A stereo camera looks out of a robot's front through two holes in an acrylic pane. Rain must not creep in round the lenses.

Each lens barrel is 14 mm in diameter and passes through a 15 mm hole. Behind the pane, the camera's flat body stops 1 mm short of it. The body is 32 mm high with the barrels at mid-height, and the pane reaches 24 mm above the lens axis. The camera is screwed to its own bracket, so the gap varies by a few tenths between robots, and the pane should not be pressed hard. The camera must come off again for service. There are two lenses per robot, so we need 20 seals a year.

A gap of 1 mm that varies by tenths calls for something soft and clearly thicker than the gap. I use a closed-cell foam ring, 1.5 mm thick: in place it is squeezed by a third, which keeps it tight when the gap opens a little and loads the acrylic only lightly.

The 14 mm bore fits the barrel and centres the ring. At 24 mm outside, it covers 4.5 mm of pane all round the 15 mm hole and stays within the 32 mm camera body, so the whole ring is pressed.

It is cut from self-adhesive sheet and stuck to the pane. The camera then only touches it and can be taken off without tearing it. A knife plotter or a hand punch is enough for this number.

The part in CadQuery (millimetres):

```python
"""Lens gasket. Drawn into the stereo camera that squeezes it."""

import cadquery as cq

GASKET_T = 1
GASKET_SQUEEZE = 0.5
STEREO_LENS = 14

result = (
    cq.Workplane("XZ")
    .circle((STEREO_LENS + 10) / 2)
    .circle(STEREO_LENS / 2)
    .extrude(-GASKET_T - GASKET_SQUEEZE)
)
```
